This part mounts a 50 W servo motor on the end of an upright wall, in line with the ball screw that runs beside the wall. Dimensions are from the screw's axis.

The wall is 12 mm thick, from 12 to 24 mm to the right. Its square end face has two M4 threads, 10 mm deep, 18 mm to the right and 27 mm above and below the axis.

The motor has a 40 mm square flange, 5 mm thick, and a 30 mm pilot 2.5 mm high. Its two M4 clearance holes lie on a 46 mm circle at 45°, upper left and lower right. Its shaft stands 25 mm out of the flange. The screw's 5 mm tail ends 20.9 mm short of the wall's end, and the coupling wants about 4 mm between the two shafts.

The motor weighs 0.3 kg and gives 0.48 N m at its peak. Quantity: 300 a year.

Alignment matters here, strength hardly: 0.48 N m and 0.3 kg are small loads for any plate that can hold the threads. I mill it from 6061 and anodise it, with the pilot's bore and all holes cut in one clamping.

That alone doesn't centre the motor. The wall's M4 screws pass through 4.5 mm holes, so the plate can sit 0.25 mm off any way, and a small one-piece coupling takes only about 0.1 mm. So the plate is centred before its screws are tightened: a turned plug, 30 mm across in the bore and 20 mm across beyond it to clear the wall, reaches 30 mm past the plate and so slides 9 mm over the screw's 5 mm tail. Then the plug comes out, and the coupling and the motor go in.

The coupling sets the thickness: 25 + 4 - 20.9 is about 8 mm. That also suits the motor's screws. An M4 x 12 goes through the 5 mm flange and 7 mm into the plate, so the lower right one stops short of the wall behind it.

The 30 mm bore goes right through and centres the pilot. The plate is 68 mm high to take the wall's screws at 27 mm, whose heads clear the motor's flange by 3.5 mm. It is 47 mm wide, from 3 mm outside the flange to flush with the wall's far side.

The part in FreeCAD (millimetres):

```python
"""Motor plate. Origin on the motor's axis, on its seat."""

import math

import FreeCAD as App
import Part
from FreeCAD import Vector

FRONT = Vector(0, -1, 0)


def span(size, middle=0):
    return middle - size / 2, middle + size / 2


def circle_of(d, count, start=0, u=0, v=0):
    turns = [math.radians(start + 360 * k / count) for k in range(count)]
    return [(u + d / 2 * math.cos(t), v + d / 2 * math.sin(t)) for t in turns]


def shifted(points, u, v):
    return [(a + u, b + v) for a, b in points]


def on_y(y, points):
    return [Vector(x, y, z) for x, z in points]


CLEAR = {2: 2.4, 2.5: 2.9, 3: 3.4, 4: 4.5, 5: 5.5, 6: 6.6}
WALL_X = 50
WALL_T = 12
WALL_MID = WALL_X + WALL_T / 2
WALL_BACK = WALL_X + WALL_T
RAIL_SINK = 1
GUIDE_H = 13
RAIL_X = WALL_X + RAIL_SINK
SCREW_X = RAIL_X - GUIDE_H
SCREW_Z = 85
MOTOR_PILOT = 30
MOTOR_SCREWS = circle_of(46, 2, 45)
SLIDE_MOTOR_SCREWS = [(-z, x) for x, z in MOTOR_SCREWS]  # the motor is turned so that its sockets lie underneath
MOTOR_PLATE_T = 8
MOTOR_PLATE_H = 68
MOTOR_PLATE_EDGE = -23
MOTOR_PLATE_SCREWS = [(WALL_MID, z) for z in span(54, SCREW_Z)]


def block(x, y, z):
    return Part.makeBox(abs(x[1] - x[0]), abs(y[1] - y[0]), abs(z[1] - z[0]), Vector(min(x), min(y), min(z)))


def bore(shape, points, along, d, depth):
    """Through holes, or flat-bottomed ones."""
    for p in points:
        shape = shape.cut(Part.makeCylinder(d / 2, depth, p, along))
    return shape


plate = block((MOTOR_PLATE_EDGE, WALL_BACK - SCREW_X), (-MOTOR_PLATE_T, 0), span(MOTOR_PLATE_H))
plate = bore(plate, [Vector(0, 0, 0)], FRONT, MOTOR_PILOT, MOTOR_PLATE_T)
plate = bore(plate, on_y(0, SLIDE_MOTOR_SCREWS), FRONT, 4, MOTOR_PLATE_T)
plate = bore(plate, on_y(0, shifted(MOTOR_PLATE_SCREWS, -SCREW_X, -SCREW_Z)), FRONT, CLEAR[4], MOTOR_PLATE_T)

result = plate
Part.show(result)
```
